- Closes a servo motor round its resolver and carries the signal connector.
- Datum: front joint z = 0 on the shaft axis, y up, mm.
- In front: a housing with a 74.96 disc standing 3 proud inside a flat face, and M4 threads 8.4 deep at (42.5, 24) and each quarter turn. A 75 x 1.5 O-ring seals this joint.
- Behind, at z = 35: a cover with an 81.96 spigot 1.8 long, held by M4 screws at (42.5, -24) and each quarter turn that reach 7 into this part. The cover's own O-ring, 1.5 thick, presses on this part's flat rear face inside those screws, at radius 42.1 and out to 45.5 in the arms.
- Both neighbours have a cross outline, 96 over arms 59 wide.
- Connector: base 28 square centred at z = 15.5, x = 7, y = 49; M3 screws 22.6 apart; gasket 23.5 across.
- Inside: resolver and clamps to radius 36, lead loops above them. Plugs are pushed home from the rear.
- Turning the connector by hand puts about 8 N m on its screws. IP64.
- 20,000 a year.

Plugs have to be reached from behind, so this is an open frame with only a 4 mm rim at the front. It is die-cast in A380 with the inside drawn out rearward, then turned at both ends for the 75 mm bore and the 82 mm register.

The O-ring lies in a step cut round the front bore, 1.15 mm deep. The front screws are M4 × 30 with heads in notches 12 mm deep, clear of the cover; 7 mm of thread engages. The cover's threads are 8.5 mm long and run out into cored pockets that open outside the O-ring, so they can go right through without a leak.

Eight newton metres on four screws 16 mm from the swivel is 125 N each, easy for M3 in aluminium. Those threads are blind, with cast ribs below to keep metal under them.

The part in CadQuery (millimetres):

```python
"""Resolver housing."""

import math
import cadquery as cq

FRAME = 96
ARM = 59
HOLLOW_R = 7
EDGE_R = 2
RESOLVER_HOUSING_AT = 148
COVER_AT = 183
RESOLVER_HOUSING_L = COVER_AT - RESOLVER_HOUSING_AT
DRAFT = 0.6  # outside
CORE_DRAFT = 1.3
PIN_DRAFT = 1
STOCK = 0.5  # on machined faces
CAST_R = 1  # inside corners
ROOM_R = 39.3  # of the inside, which has a lobe into each arm
LOBE_TOP, LOBE_NARROW, LOBE_SLANT = 42.7, 12.5, 30
LOBE_R, LOBE_BLEND = 3, 8
ROOM_MORE = 0.6  # added all round the inside, to keep the corners thin
REGISTER_D, REGISTER_L = 82, 2  # centres the cover
LEAD_IN = 0.4
EDGE_BREAK = 0.3  # on the cut edges that a hand meets
GROOVE_W = 2
GROOVE_DEEP = 1.15
FLANGE_D = 120
HOUSING_SCREW_AT = (42.5, 24)
HOUSING_NOTCH = (38, 19, 4.5, 12)
COVER_SCREW_AT = (42.5, -24)
CORED_D = 6.8  # the cored holes in the corners are 0.4 less at the mouth
M4_HOLE = 4.5
PITCH = {3: 0.5, 4: 0.7, 5: 0.8, 6: 1}
M3_TAP, M3_DRILL = 4.8, 5.6  # blind, so that no water gets in under a connector
DISC_D = 75
RIM_T = 4  # front rim of the resolver housing
PAD_TOP = 49
PAD_CAST = 49.7
SIGNAL_PAD_W = 30
SIGNAL_AT = (163.5, 7)
BASE_W = 28
BASE_PITCH = 22.6
GASKET_SEAT_D = 24
GASKET_DEEP = 1.2
SCREW_RIB_AT, SCREW_RIB_D = 43.8, 7  # under the blind threads
WAY_D = 19
WAY_L = 14


def polar(radius, angle):
    return radius * math.cos(math.radians(angle)), radius * math.sin(math.radians(angle))


def spun(point, angle):
    """The point turned about the origin."""
    c, s = polar(1, angle)
    return (point[0] * c - point[1] * s, point[0] * s + point[1] * c, *point[2:])


def pinwheel(point):
    """The same place in each of the four arms."""
    return [spun(point, 90 * k) for k in range(4)]


def half_section(points):
    """A sketch through (radius, z), to be revolved about z."""
    return cq.Workplane("XZ").polyline(points).close()


def drafted(sketch, start, end, angle, tip=0):
    """A prism from z = start to z = end that narrows by the draft angle; tip rounds its far edge."""
    prism = sketch.extrude(abs(end - start), taper=angle)
    if tip:
        prism = prism.faces(">Z").edges().fillet(tip)
    if end < start:
        prism = prism.mirror("XY")
    return prism.translate((0, 0, start))


def cones(points, d, start, end, angle=CORE_DRAFT):
    """Drafted bosses or core pins, d across at z = start."""
    return drafted(cq.Workplane("XY").pushPoints(points).circle(d / 2), start, end, angle)


def tapped(d, tap, drill):
    """A blind tapped hole from z = 0 downward, with its tap drill's point."""
    core = (d - PITCH[d]) / 2
    return half_section([(0, 0), (d / 2, 0), (d / 2, -tap), (core, -tap), (core, -drill), (0, -drill - core * math.tan(math.radians(20)))]).revolve()


def cross():
    arm = [(FRAME / 2, -ARM / 2), (FRAME / 2, ARM / 2), (ARM / 2, ARM / 2)]
    corners = [spun(c, 90 * k) for k in range(4) for c in arm]
    inner = ARM / 2 + 0.5
    sketch = (
        cq.Sketch()
        .polygon([*corners, corners[0]])
        .vertices(">X or <X or >Y or <Y")
        .fillet(EDGE_R)
        .reset()
        .vertices(cq.selectors.BoxSelector((-inner, -inner, -1), (inner, inner, 1)))
        .fillet(HOLLOW_R)
        .reset()
    )
    return cq.Workplane("XY").placeSketch(sketch)


def lobe_side(half, slant, grow):
    """Where the arcs and the line of a lobe's side meet, from its top down to the round of the room."""
    normal, along = cq.Vector(*polar(1, 90 - slant)), cq.Vector(*polar(1, -slant))
    out = normal.dot(cq.Vector(LOBE_TOP, half))
    tip = cq.Vector(LOBE_TOP - LOBE_R, half - LOBE_R * math.tan(math.radians(45 - slant / 2)))
    blend = normal * (out + LOBE_BLEND) + along * math.sqrt((ROOM_R + LOBE_BLEND) ** 2 - (out + LOBE_BLEND) ** 2)
    points = [tip + cq.Vector(LOBE_R + grow, 0), tip + normal * (LOBE_R + grow), blend - normal * (LOBE_BLEND - grow), blend.normalized() * (ROOM_R + grow)]
    return [(p.x, p.y) for p in points]


def room_path(grow=0):
    """Inside of the casting, anticlockwise, as (x, y, radius of the arc that ends there; 0 for a line).
    Each lobe slants past a screw on both sides."""
    slanted = lobe_side(LOBE_NARROW, LOBE_SLANT, grow)
    points = [(x, -y) for x, y in reversed(slanted)] + slanted
    radii = [ROOM_R + grow, grow - LOBE_BLEND, 0, LOBE_R + grow, 0, LOBE_R + grow, 0, grow - LOBE_BLEND]
    return [spun((*p, r), 90 * k) for k in range(4) for p, r in zip(points, radii)]


def room(grow=0):
    path = room_path(grow)
    shape = cq.Workplane("XY").moveTo(*path[-1][:2])
    for x, y, radius in path:
        if radius:
            shape = shape.radiusArc((x, y), -radius)
        else:
            shape = shape.lineTo(x, y)
    return shape.close()


def notch(size, face):
    """Room for a screw head, open to the side and to the rear face."""
    floor, side, radius, length = size
    far, top = FRAME / 2 + 5, ARM / 2 + 7
    outline = (
        cq.Workplane("XY")
        .moveTo(far, side)
        .lineTo(far, top)
        .lineTo(floor, top)
        .lineTo(floor, side + radius)
        .radiusArc((floor + radius, side), -radius)
        .close()
    )
    return drafted(outline, face + 1, face - length, PIN_DRAFT)


def pad(across, width, length):
    """A raised seat for a connector, as cast."""
    return drafted(cq.Workplane("XY").moveTo(across, PAD_CAST - 4 / 2).rect(width, 4), -STOCK, length, DRAFT)


def seat_plane(at, start):
    """A connector's seat on the casting that starts at that seam."""
    return cq.Plane(origin=(at[1], PAD_TOP, at[0] - start), xDir=(0, 0, 1), normal=(0, 1, 0))


BASE_HOLES = pinwheel((BASE_PITCH / 2, BASE_PITCH / 2))


def screw_ribs(at, floor, end):
    """A rib along the top of the room under each row of a connector's screws."""
    return cones([(at[1] + side * BASE_PITCH / 2, SCREW_RIB_AT) for side in (-1, 1)], SCREW_RIB_D, floor, end)


def cut_connector_seat(body, at, start):
    """What is milled and drilled for a connector: the face of its pad, the gasket's seat, the way for its leads and four threads."""
    plane = seat_plane(at, start)
    thread = tapped(3, M3_TAP, M3_DRILL).val()
    return (
        body.cut(cq.Workplane(plane).box(2 * FRAME, FRAME, 2, centered=(True, True, False)))
        .cut(cq.Workplane(plane).circle(GASKET_SEAT_D / 2).extrude(-GASKET_DEEP))
        .cut(cq.Workplane(plane).circle(WAY_D / 2).extrude(-WAY_L))
        .cut(cq.Workplane(plane).pushPoints(BASE_HOLES).eachpoint(lambda loc: thread.moved(loc), True))
    )


HOUSING_SEAT = RESOLVER_HOUSING_L - HOUSING_NOTCH[3]
POCKET_L = 26.5  # cored under the cover's threads


def resolver_housing_casting():
    back = RESOLVER_HOUSING_L + STOCK
    casting = (
        drafted(cross(), -STOCK, back, DRAFT)
        .union(pad(SIGNAL_AT[1], SIGNAL_PAD_W, SIGNAL_AT[0] - RESOLVER_HOUSING_AT + SIGNAL_PAD_W / 2))
        .cut(drafted(room(ROOM_MORE), back, RIM_T, CORE_DRAFT, CAST_R))
        .union(screw_ribs(SIGNAL_AT, RIM_T - 1, SIGNAL_AT[0] - RESOLVER_HOUSING_AT + BASE_W / 2))
        .cut(cones([(0, 0)], DISC_D - 2 * STOCK, RIM_T, -STOCK, 3))
    )
    head_room = notch(HOUSING_NOTCH, RESOLVER_HOUSING_L)
    for k in range(4):
        casting = casting.cut(head_room.rotate((0, 0, 0), (0, 0, 1), 90 * k))
    housing_screws, cover_screws = pinwheel(HOUSING_SCREW_AT), pinwheel(COVER_SCREW_AT)
    return (
        casting.cut(cones(housing_screws, CORED_D - 0.4, -STOCK, HOUSING_SEAT - RIM_T, 1.5))
        .cut(cones(housing_screws, M4_HOLE + 0.2, HOUSING_SEAT, HOUSING_SEAT - RIM_T, 1.5))
        .cut(cones(cover_screws, CORED_D - 0.4, -STOCK, POCKET_L, 1.5))
        .cut(cones(cover_screws, 3, back, POCKET_L, 1.5))
    )


back, far, bore, register = RESOLVER_HOUSING_L, FLANGE_D / 2, DISC_D / 2, REGISTER_D / 2
front_cut = half_section([(0, -1), (far, -1), (far, 0), (bore + GROOVE_W, 0), (bore + GROOVE_W, GROOVE_DEEP), (bore, GROOVE_DEEP), (bore, RIM_T + 1), (0, RIM_T + 1)]).revolve()
rear_cut = half_section([(0, back - REGISTER_L), (register, back - REGISTER_L), (register, back - LEAD_IN), (register + LEAD_IN, back), (far, back), (far, back + 1), (0, back + 1)]).revolve()

housing = resolver_housing_casting().cut(front_cut).cut(rear_cut)
housing = cut_connector_seat(housing, SIGNAL_AT, RESOLVER_HOUSING_AT)
housing = housing.cut(cq.Workplane("XY", origin=(0, 0, POCKET_L)).pushPoints(pinwheel(COVER_SCREW_AT)).circle(4 / 2).extrude(back - POCKET_L))
housing = housing.faces(">Y").edges("%LINE").chamfer(EDGE_BREAK)

result = housing
```
